This is the upright of a floor-standing stirrer, which holds a glass flask, a steady and a motor. Heights are from the floor of the socket it stands in.

- Socket: 50.4 mm bore, up to 90 mm.
- Flask clamp and steady clamp: slide between 90 and 715 mm.
- Yoke, tied to two brace rods: 715 to 770 mm.
- Stop collar, then the motor's clamp: up to 970 mm, where the column ends.
- Cap: rests on the top end, with a spigot 46.42 mm across and 25 mm long. It carries the controller.

All clamps have 50.4 mm bores and hold by screws that press on the column.

The flask and its ring weigh 200 N, 229 mm in front. Motor and controller put about 11 kg at the top, which must not sway much. A sideways push of 73 N can act at 1,377 mm. The rest of the stand weighs 35 kg, and the limit is 45 kg. It is wiped with 70% ethanol. Quantity: 300 a year.

Stiffness for little weight decides this part. A solid 50 mm bar, 970 mm long, would weigh 15 kg and take the stand to 50 kg. A 50 x 2 mm tube weighs 2.3 kg. Its section modulus is 3,480 mm³, so the push and the flask together give (73 x 1,287 + 200 x 229) / 3,480 = 40 MPa at the socket's rim, even without help from the braces.

I chose polished 304 tube, a stock size, sawn to length. It needs no coating, which sliding clamps and their screws would scratch off.

Both ends have a 0.8 mm chamfer to lead into the 50.4 mm bores. The top is bored to 46.5 mm for 27 mm, because the inside of stock tube is not accurate enough for the cap. This leaves 0.08 mm across the spigot for a bond. A press fit would stretch the wall, which is only 1.75 mm there: 0.05 mm of interference would load it to about 180 MPa, and 304 yields at about 200 MPa.

CAD program (CadQuery, mm):

```python
"""Column."""

import cadquery as cq

SKIN_T = 1
BAR_T = 20
FOOT_H = 11
BASE_TOP = FOOT_H + BAR_T + SKIN_T
COLUMN_D = 50
COLUMN_WALL = 2
COLUMN_EDGE = 0.8
COLUMN_TOP = 1040
SOCKET_H = 128
SOCKET_DEPTH = 90
COLUMN_Z = BASE_TOP + SOCKET_H - SOCKET_DEPTH
CAP_SPIGOT = 25
COLUMN_SEAT = COLUMN_D - 2 * COLUMN_WALL + 0.5

column = (
    cq.Workplane("XY")
    .circle(COLUMN_D / 2)
    .extrude(COLUMN_TOP - COLUMN_Z)
    .edges("%CIRCLE")
    .chamfer(COLUMN_EDGE)
    .faces(">Z")
    .workplane()
    .cboreHole(COLUMN_D - 2 * COLUMN_WALL, COLUMN_SEAT, CAP_SPIGOT + 2)
)

result = column
```
